Design the axle for an 85 mm load wheel under a pallet truck's fork. It doesn't turn; the wheel runs on it on two 6204 bearings (20 bore, 14 wide).

Measured from the wheel's middle, the bearings' outer faces lie at 29 on each side, and a 1.5 mm shim follows. Two 8 mm side plates carry the axle. Their inner faces are at 31 and their outer faces at 39, and each has a reamed 16 mm bore. The axle must also hold these plates at their distance. A fixed cheek passes 1 mm outside each plate, so nothing may stand out.

The wheel carries 3.6 kN, rolling all day at up to 360 rpm on dry floors. We need 600 a year.

With 1 mm outside the plates there is no room for nuts or clips, so the plates are pressed onto stepped ends. The axle is turned from C45, ground on the bearing seat and both ends, and blackened.

The middle is 20.01 mm, a k5 seat, which is a light press fit for the inner rings. It is 62 long between shoulders. The plates seat against those, which leaves 0.5 mm of play beside each shim. The ends are 16.04 for the press fit, 8 long and flush with the plates, with a 1 mm lead at the tip. A sharp corner at the shoulder can't be ground: the wheel leaves a radius of some 0.3 mm, and that can hold each plate as far off its shoulder. So each end has an undercut there, 2 mm wide and 0.3 deep, and the plates grip on the 5 mm between it and the lead.

Each bearing puts 1.8 kN at 22 from the middle, and the plates support at 35.5, the middle of their grip. Bending in the seat is 1,800 x 13.5 / 785 = 31 MPa. At the shoulder, where the undercut leaves 15.44, it is 1,800 x 4.5 / 361 = 22 MPa.

The part in CadQuery (millimetres):

```python
"""Wheel axle. A k5 seat for two 6204 bearings; the side plates (rockers) are pressed onto its ends, up to the shoulders."""

import cadquery as cq

LEG_WIDTH = 80
ROCKER, ROCKER_GAP, AXLE, AXLE_END = 8, 1, 20, 16
ROCKER_IN = LEG_WIDTH / 2 - ROCKER_GAP - ROCKER
UNDERCUT = (2, 0.3)  # width and depth, at each shoulder, for the grinding wheel's edge


def turned(profile):
    """Revolves (diameter, height) points about the Z axis."""
    return cq.Workplane("XZ").polyline([(d / 2, z) for d, z in profile]).close().revolve(360, (0, 0), (0, 1))


def axle_profile():
    """Its origin is in its middle."""
    seat, end, tip = AXLE + 0.01, AXLE_END + 0.04, ROCKER_IN + ROCKER
    width, depth = UNDERCUT
    half = [(seat, ROCKER_IN - 0.5), (seat - 1, ROCKER_IN), (end - 2 * depth, ROCKER_IN), (end - 2 * depth, ROCKER_IN + width), (end, ROCKER_IN + width),
        (end, tip - 1), (end - 2, tip), (0, tip)]
    return [*((d, -z) for d, z in reversed(half)), *half]


axle = turned(axle_profile())

result = axle
```
